Around a mulching rotor we need the roof and rear wall of the chamber. Datum: the rotor's axis, x forward, z up.

The teeth sweep a 370 mm circle at 41 m/s and throw wood, sand and stones at this piece all day. It is welded between two side walls whose inner faces are 1,260 mm apart. In front, a flap hinges on a 32 mm tube at x 104, z 207; the roof must close the gap under that tube without touching it.

On the rear wall, a counter blade is held by six M12 screws at z −20, y ±70, ±300 and ±540, and a rubber curtain by twelve M6 bolts at z −100, 102 mm apart. The blade is 40 mm deep and should stand about 10 mm off the teeth. The ground is at z −218. Ribs are welded on outside. 60 a year.

Abrasion settles the material: 450 HB wear steel, 6 mm thick, which can still be folded and welded.

One sheet makes the roof and rear wall, with three bends and no seam across the flow of chips. The inside radius is 30 mm, five times the thickness, because hard plate cracks in tight bends. The roof's underside is at z 205, 20 mm over the teeth. A sloping panel leads to the rear wall, whose inner face at x −235 puts the 40 mm blade 10 mm from the tooth circle.

At the front a lip 54 mm long turns down by 33° and laps under the flap's tube, 2.4 mm clear of it. It stays about 20 mm off the teeth.

The rear wall ends at z −125, 25 mm below the curtain's bolts. Holes are 13.5 mm for the blade and 6.6 mm for the curtain, laser-cut before folding.

The model, in CadQuery:

```python
"""Shell."""

import math
import cadquery as cq

CLEAR = {3: 3.4, 4: 4.5, 5: 5.5, 6: 6.6, 8: 9, 10: 11, 12: 13.5, 14: 15.5, 16: 17.5}
WALL_Y = 630
SHELL_T = 6
SHELL_R = 30
SHELL = [(64, 211), (-120, 211), (-241, 95), (-241, -125)]
ROOF_LIP = (54, 33)  # its length and slope: it laps under the flap's hinge tube
BLADE_Z = -20
BLADE_BOLT_YS = (-540, -300, -70, 70, 300, 540)
STRIP_BOLT_YS = [-561 + 102 * k for k in range(12)]
REAR_SKIRT_Z = -100  # its bolts in the shell's rear wall


def sin(degrees):
    return math.sin(math.radians(degrees))


def cos(degrees):
    return math.cos(math.radians(degrees))


def heading(a, b):
    return math.degrees(math.atan2(b[1] - a[1], b[0] - a[0]))


def step_from(point, length, degrees):
    return (point[0] + length * cos(degrees), point[1] + length * sin(degrees))


def beside(path, distance):
    """The path moved to its left."""
    angles = [heading(a, b) for a, b in zip(path, path[1:])]
    turns = [0, *((b - a + 180) % 360 - 180 for a, b in zip(angles, angles[1:])), 0]
    return [step_from(p, distance / cos(turn / 2), a + 90 + turn / 2) for p, a, turn in zip(path, angles[:1] + angles, turns)]


outer = [step_from(SHELL[0], ROOF_LIP[0], -ROOF_LIP[1]), *SHELL]
inner = beside(outer, SHELL_T)

shell = cq.Workplane("XZ").polyline(outer + inner[::-1]).close().extrude(WALL_Y, both=True)
for corners, radius in ((outer[1:-1], SHELL_R + SHELL_T), (inner[1:-1], SHELL_R)):
    for x, z in corners:
        shell = shell.edges(cq.selectors.NearestToPointSelector((x, 0, z))).fillet(radius)

rear_wall = cq.Plane(origin=(SHELL[2][0], 0, 0), xDir=(0, 1, 0), normal=(1, 0, 0))
for d, ys, z in ((CLEAR[12], BLADE_BOLT_YS, BLADE_Z), (CLEAR[6], STRIP_BOLT_YS, REAR_SKIRT_Z)):
    shell = shell.cut(cq.Workplane(rear_wall).pushPoints([(y, z) for y in ys]).circle(d / 2).extrude(SHELL_T))

result = shell
```
